Each pole of our circuit breaker is opened by a tension spring, hung from an M8 eye bolt. I need the bracket that holds this bolt to the frame's sloping back plate. Turning the bolt's nuts sets the spring's pull, and with it the opening speed.

Datum: the bolt's axis, at the seat of the upper nut. The spring pulls straight down the axis, with 440 N when open and 720 N when closed, over 10,000 operations. At the datum's height the plate's face is 16.5 mm behind the axis, and it leans away from it by 11.2 degrees going down. A second nut locks from below. Both nuts are 13 mm across flats, 15 mm over corners, and need a flat seat square to the bolt.

There are three in each breaker, so 4,500 a year. It lives indoors inside the frame.

The bracket has to give two nuts a seat square to the bolt, on a plate that isn't parallel to it. One bend does that: a strip of 4 mm S235, 30 mm wide, laser-cut and folded so that shelf and leg enclose 101.2 degrees. The leg then lies flat on the slope, where it is welded, and points down in the direction of the pull.

At 720 N and at most 16.5 mm of lever the moment is 11.9 N m. The strip's section is 30 x 4²/6 = 80 mm³, so the bend sees less than 150 MPa against a yield of 235.

The inside radius is 4 mm. The shelf stays flat to 9.9 mm behind the axis, and the nuts' corners reach 7.5 mm, so neither nut rides up the bend. In front the shelf ends 10 mm from the axis, with 5 mm corners.

The hole is 9 mm, drilled after bending.

The model, in build123d:

```python
"""Spring lug. Welded to the slope; the nut on its top sets an opening spring's pull, and so the opening speed."""

from math import acos, asin, atan2, cos, degrees, dist, hypot, radians, sin, tan
from build123d import *

def polar(centre, radius, angle):
    return centre[0] + radius * cos(radians(angle)), centre[1] + radius * sin(radians(angle))


def heading(a, b):
    return degrees(atan2(b[1] - a[1], b[0] - a[0])) % 360


O = (0, 0)
RIGHT = (1, 0, 0)
REAR = (0, 1, 0)
UP = (0, 0, 1)
FRAME_FRONT = 6
FRAME_BOTTOM = 55
FRAME_TOP = 499
FRAME_T = 4
BACK_Y, KINK_Z, DECK_FRONT, DECK_Z, FRAME_REAR, FRAME_BEND = 178, 281, 222, 119, 408, 5
SLOPE = heading((BACK_Y, KINK_Z), (DECK_FRONT, DECK_Z))
POLE_Y = 330
GAP, WIPE = 9, 3.5
ROCK = (235, 89)
ROCKER_REAR = POLE_Y - ROCK[0]
ROCKER_SPRING = (-48, -8)
ROCKER_TILT = degrees(asin((GAP + WIPE) / 2 / ROCKER_REAR))
SPRING_PIN = polar(ROCK, hypot(*ROCKER_SPRING), heading(O, ROCKER_SPRING) - ROCKER_TILT)
OPENING_ANGLE = 94
LUG_REACH = 28
LUG_T = 4
LUG_W = 30
OPENING_ANCHOR = polar(SPRING_PIN, 91, OPENING_ANGLE)  # centre of the bolt's eye; through a rocker, the spring's 440 N hold the pole's contact rod open with 225 N, against 170 N of air pressure and bellows
OPENING_NUT = polar(OPENING_ANCHOR, LUG_REACH, OPENING_ANGLE)


def outline(*corners):
    """A face through corners (u, v), or (u, v, radius) where they are rounded."""
    runs = []
    for before, corner, after in zip(corners[-1:] + corners[:-1], corners, corners[1:] + corners[:1]):
        at = Vector(corner[:2])
        if len(corner) < 3:
            runs.append([at])
            continue
        a, b = (Vector(before[:2]) - at).normalized(), (Vector(after[:2]) - at).normalized()
        half, radius = acos(a.dot(b)) / 2, corner[2]
        runs.append([at + a * (radius / tan(half)), at + (a + b).normalized() * (radius / sin(half) - radius), at + b * (radius / tan(half))])
    return contour(*runs)


def contour(*runs):
    """A face through runs of one point, or of three on an arc, with straight lines between them."""
    edges = []
    for run, following in zip(runs, runs[1:] + runs[:1]):
        if len(run) == 3:
            edges.append(Edge.make_three_point_arc(*run))
        if (Vector(run[-1]) - Vector(following[0])).length > 1e-6:
            edges.append(Edge.make_line(run[-1], following[0]))
    face = Face(Wire(edges))
    return face if face.normal_at().Z > 0 else -face


def disc(at, d):
    return Face(Wire.make_circle(d / 2, Plane(origin=(*at, 0))))


def beside(line, t):
    """The line that runs t to the left of this one."""
    ways = [heading(a, b) for a, b in zip(line, line[1:])]
    turns = [0, *[(b - a + 180) % 360 - 180 for a, b in zip(ways, ways[1:])], 0]
    return [polar(p, t / cos(radians(turn / 2)), way + turn / 2 + 90) for p, way, turn in zip(line, ways[:1] + ways, turns)]


def folded(line, t, radius=None):
    """The section of a bent sheet that lies to the left of line; the inside radius is t unless given."""
    radius, other = radius or t, beside(line, t)
    lefts = [(heading(b, c) - heading(a, b)) % 360 < 180 for a, b, c in zip(line, line[1:], line[2:])]
    near = [(*p, radius + t * left) for p, left in zip(line[1:], lefts)]
    far = [(*p, radius + t * (not left)) for p, left in zip(other[1:], lefts)]
    return outline(line[0], *near, line[-1], other[-1], *far[::-1], other[0])


def pad(axis, faces, start, end, mode=Mode.ADD, draft=0):
    """Extrudes sketches in (y, z), (x, z) or (x, y) along X, Y or Z; with draft they narrow toward end."""
    plane = {"X": Plane.YZ.offset(start), "Y": Plane.XZ.offset(-start), "Z": Plane.XY.offset(start)}[axis]
    way = Vector({"X": RIGHT, "Y": REAR, "Z": UP}[axis]) * (1 if end > start else -1)
    placed = [plane * face for face in (faces if isinstance(faces, list) else [faces])]
    extrude([face if face.normal_at().dot(way) > 0 else -face for face in placed], abs(end - start), dir=way, taper=draft, mode=mode)


def pocket(axis, faces, start, end, draft=0):
    pad(axis, faces, start, end, Mode.SUBTRACT, draft)


def drill(axis, places, d, start, end):
    pocket(axis, [disc(at, d) for at in places], start, end)


BACK_LINE = [(FRAME_REAR, FRAME_BOTTOM), (FRAME_REAR, DECK_Z), (DECK_FRONT, DECK_Z), (BACK_Y, KINK_Z), (BACK_Y, FRAME_TOP), (FRAME_FRONT, FRAME_TOP)]
BACK_INSIDE = [(*p, *r) for p, r in zip(beside(BACK_LINE, FRAME_T), ([], [FRAME_BEND], [FRAME_BEND + FRAME_T], [FRAME_BEND + FRAME_T], [FRAME_BEND], []))]

lean, kink = SLOPE - OPENING_ANGLE + 90, BACK_INSIDE[3][:2]
heel = (dist(kink, OPENING_NUT) * sin(radians(heading(kink, OPENING_NUT) - SLOPE)) / sin(radians(lean)), 0)
with BuildPart() as part:
    pad("X", folded([polar(heel, 30, lean), heel, (-10, 0)], LUG_T), -LUG_W / 2, LUG_W / 2)
    fillet(part.edges().filter_by(Axis.Z).group_by(Axis.Y)[0], 5)
    drill("Z", [O], 9, -LUG_T, 0)

result = part.part
```
